Please design the short line between the last heat exchanger and the solenoid valve that feeds our thermal shock head, for 120 instruments a year.

Both sockets face the same way and their mouths lie in one plane. Each has a 6.1 mm bore, 8 mm deep. From the exchanger's port, the valve's socket is 54 mm towards the front and 145 mm higher.

There is an obstacle: a 10 mm return pipe arches across this route. Its centre line lies 32 mm in front of the mouths, so its near side is 27 mm from them. The two pipes must not touch, and foam should get between them.

The line carries liquid near -100 °C and is foamed in after the leak test. It must bear 78 bar, three times the cut-out pressure. Valve and exchanger don't move against each other.

The return pipe sets the depth of this one. I keep the line as close to the sockets as its bends allow and pass behind the arch.

The centre line of the middle run stands 18 mm in front of the mouths: 12 mm for the bend and 6 mm of straight pipe outside each socket. The gap to the return pipe is then 32 - 18 - 3 - 5 = 6 mm, enough for foam to enter. At 32 mm the two would collide.

The material is 6 × 0.8 mm copper tube, which stays tough in deep cold and brazes well. It is CNC bent with two 90° bends at twice its diameter. The middle runs diagonally from port to valve, so the pipe is a flat U.

Under 78 bar the wall carries 7.8 × 5.2 / (2 × 0.8) = 25 MPa, while copper breaks at about 200 MPa. The last 8 mm of each end goes into its socket.

CAD program (build123d, mm):

```python
"""Valve inlet, in the cabinet's frame: x points to the rear, z up, and both sockets open toward -y.

The mouth of the exchanger's port is at (159, 131.8, 90).
"""

from build123d import *

Y = Vector(0, 1, 0)
Z = Vector(0, 0, 1)
BRAZE = 0.1  # a socket over its pipe


def at(point, axis=Z, x_dir=None):
    return Plane(point, x_dir=x_dir, z_dir=axis).location


THIN = 1.2
SOCKET = 8
HOSE_Y = 155
HOSE_Z = 90
LIQUID = (6, 4.4)
BOX_Y = (72, 208)
PLATES = (76, 206, 30)
PORT_X = 21
STUB = 15
SPACER = 30
PORT_Y = BOX_Y[1] - THIN - SPACER - PLATES[2] - STUB
PIPE_Y = PORT_Y - 32
STAGE = 120
EXCHANGERS = [420 - i * STAGE for i in range(3)]  # warm to cold; high pressure falls in the front ports, the return rises in the rear ones
SOLENOID_AT = Vector(105, HOSE_Y, 235)
SOLENOID_PORT = HOSE_Y - PORT_Y


def pierce(points, axis, d, reach=6):
    with Locations(*[at(p, axis) for p in points]):
        Cylinder(d / 2, 2 * reach, mode=Mode.SUBTRACT)


def tube(path, size, tapping=()):
    """tapping: (point of the centre line, way out, tube) of each hole for a thin branch."""
    with BuildPart() as swept:
        with BuildSketch(Plane(path @ 0, z_dir=path % 0)):
            Circle(size[0] / 2)
            if size[1]:
                Circle(size[1] / 2, mode=Mode.SUBTRACT)
        sweep(path=path)
        for point, out, (d, _) in tapping:
            pierce([Vector(point) + out * size[0] / 2], out, d + BRAZE, 2)
    part = swept.part
    part.centre_line, part.stock, part.tapping = path, size, tapping
    return part


def pipe(size, *corners, radius=None, tapping=()):
    with BuildLine() as line:
        FilletPolyline(corners, radius=radius or 2 * size[0])
    return tube(line.wire(), size, tapping)


def jumper(size, y, start, *via, end, **more):
    """A pipe between two sockets that open toward -y; its middle lies in the plane y."""
    start, end = Vector(start), Vector(end)
    return pipe(size, start, *[(x, y, z) for x, z in [(start.X, start.Z), *via, (end.X, end.Z)]], end, **more)


result = jumper(LIQUID, PIPE_Y + 14, (EXCHANGERS[2] - PORT_X, PORT_Y + SOCKET, HOSE_Z), end=SOLENOID_AT - Y * (SOLENOID_PORT - SOCKET))
```
